A levelling rod on a robot pivots on a pin that is held at one end only. Each robot has three of these pivots, so 1,500 pins are needed a year.

From the seat face:
- The seat has a 36 mm bore, at least 42 mm deep, and eight M6 threads on an 82 mm circle.
- The rod's boss starts at 14 mm and sweeps over the seat.
- Two taper roller bearings, 35 mm bore and 18 mm wide, with a spacer between them, fill 23 to 67 mm. A washer and an M10 screw must clamp their inner rings from the free end.
- A lip seal for 45 mm sits from 14 to 22 mm.
- The rod pulls or pushes with up to 10 kN, centred at 45 mm.
- Dusty hall, greased bearings.

The rod passes just above the seat, so whatever holds the pin has to stay below 14 mm. A flange of 100 × 12 mm does it. The M6 heads sink into counterbores with 5 mm of steel under them and end 1 mm below the surface. A spigot 24 mm long centres the pin in the seat's bore.

Above the flange comes a 45 mm land for the seal, ending in a short cone that leads it under the lip. Its shoulder at 23 mm carries the first inner ring. The journal then runs at 34.98 mm to 66.5 mm, half a millimetre short of the rings, so the washer presses on them and not on the pin.

The bending stress is highest at the shoulder: 10,000 × 22 / 4,210 = 52 MPa. Tempered 42CrMo4 carries that easily. The pin is turned from bar, ground on its journals and blackened.

CAD program (build123d, mm):

```python
"""Rod pin."""

import math
from functools import cache
from typing import NamedTuple
from build123d import *

LEAD_IN = 0.8
GROUND_PLAY, PILOT_PLAY = 0.02, 0.04  # of ground journals, and of small pilots
PITCH = {4: 0.7, 5: 0.8, 6: 1, 8: 1.25, 10: 1.5, 12: 1.75, 16: 2, 20: 2.5}
CLEARANCE = {4: 4.5, 5: 5.5, 6: 6.6, 8: 9, 10: 11, 12: 13.5, 16: 17.5, 20: 22}
HEAD = {4: 7, 5: 8.5, 6: 10, 8: 13, 10: 16, 12: 18, 16: 24, 20: 30}  # ISO 4762
THREAD, RUN_OUT = {5: 12, 6: 14, 8: 20, 10: 23, 12: 27, 16: 30, 20: 30}, 2  # depth of a blind thread; its hole is so many pitches deeper


class Ring(NamedTuple):
    """Screws of one size on a pitch circle."""
    size: int
    circle: float
    angles: tuple


def evenly(count, first=0):
    return tuple(first + 360 * k / count for k in range(count))


class Bearing(NamedTuple):
    """ISO 355 taper roller bearing, whose cone is as wide as the whole, and the lip seal beside it."""
    number: int
    bore: int
    outer: int
    width: int
    grams: int
    seal_bore: int
    seal_outer: int
    seal_width: int
    seal_gap: int  # between bearing and seal

    @property
    def seal(self):
        return self.seal_bore, self.seal_outer, self.seal_width


ROD_BEARING = Bearing(32007, 35, 62, 18, 220, 45, 62, 8, 1)
RIB = 8
SHORT_LEAD = (1.5, 2.6)
ROD_EYE = 62
ROD_PIN_FLANGE = (100, 12)
ROD_PIN_PILOT = 36
ROD_PIN_SCREWS = Ring(6, 82, evenly(8))


def polar(radius, angle):
    return radius * math.cos(math.radians(angle)), radius * math.sin(math.radians(angle))


def lift(z):
    return Pos(0, 0, z)


def around(ring, place=Location()):
    return [place * Pos(*polar(ring.circle / 2, a)) for a in ring.angles]


def half_section(*points):
    """Half the section of a round piece, through (radius, z) or (radius, z, chamfer); a chamfer may be (height, length)."""
    corners = []
    for before, point, after in zip(points[-1:] + points[:-1], points, points[1:] + points[:1]):
        here, corner = Vector(point[:2]), point[2] if len(point) > 2 else 0
        height, length = corner if isinstance(corner, tuple) else (corner, corner)
        corners += [here + (Vector(p[:2]) - here).normalized() * (length if p[0] == point[0] else height) for p in (before, after)] if corner else [here]
    return Face(Wire.make_polygon([c for k, c in enumerate(corners) if (c - corners[k - 1]).length > 1e-6]))


def turned(*points):
    with BuildPart() as body:
        with BuildSketch(Plane.XZ):
            add(half_section(*points))
        revolve(axis=Axis.Z)
    return body.part


def bored(*steps, lead=LEAD_IN):
    """A bore below z = 0, in steps of (diameter, depth), with a lead-in."""
    points, top = [(0, 0), (steps[0][0] / 2 + lead, 0)], lead
    for diameter, depth in steps:
        points += [(diameter / 2, -top), (diameter / 2, -depth)]
        top = depth
    return turned(*points, (0, -top))


@cache
def tapped(size, depth=None):
    """A thread below z = 0, and its drilled hole."""
    depth = depth or THREAD[size]
    return bored((size, depth), (size - PITCH[size], depth + RUN_OUT * PITCH[size]), lead=0)


@cache
def counterbored(size, sunk, depth):
    """For a cap screw whose head bears on z = 0."""
    return turned((0, sunk), (HEAD[size] / 2 + 1, sunk), (HEAD[size] / 2 + 1, 0), (CLEARANCE[size] / 2, 0), (CLEARANCE[size] / 2, -depth), (0, -depth))


def cut(tool, *places):
    """Takes a tool's shape out of the piece being built, at each place."""
    add([place * tool for place in places] or tool, mode=Mode.SUBTRACT)


def journals(bearing):
    """Ground radii, for the inner ring and for the seal."""
    return (bearing.bore - GROUND_PLAY) / 2, (bearing.seal_bore - GROUND_PLAY) / 2


ROD_RIB = ROD_PIN_FLANGE[1] + 2 + ROD_EYE / 2  # above the pin's seat
ROD_PIN_GRIP = 5

b, (flange, thick), pilot = ROD_BEARING, ROD_PIN_FLANGE, (ROD_PIN_PILOT - PILOT_PLAY) / 2
shoulder, end, (journal, land) = ROD_RIB - RIB / 2 - b.width, ROD_RIB + RIB / 2 + b.width - 0.5, journals(b)
with BuildPart() as pin:
    with BuildSketch(Plane.XZ):
        add(half_section((0, -24), (pilot, -24, 1), (pilot, 0), (flange / 2, 0), (flange / 2, thick, 1), (land, thick), (land, shoulder, SHORT_LEAD),
            (journal, shoulder), (journal, end, 1), (0, end)))
    revolve(axis=Axis.Z)
    cut(counterbored(ROD_PIN_SCREWS.size, thick, ROD_PIN_GRIP), *around(ROD_PIN_SCREWS, lift(ROD_PIN_GRIP)))
    cut(tapped(10), lift(end))

result = pin.part
```
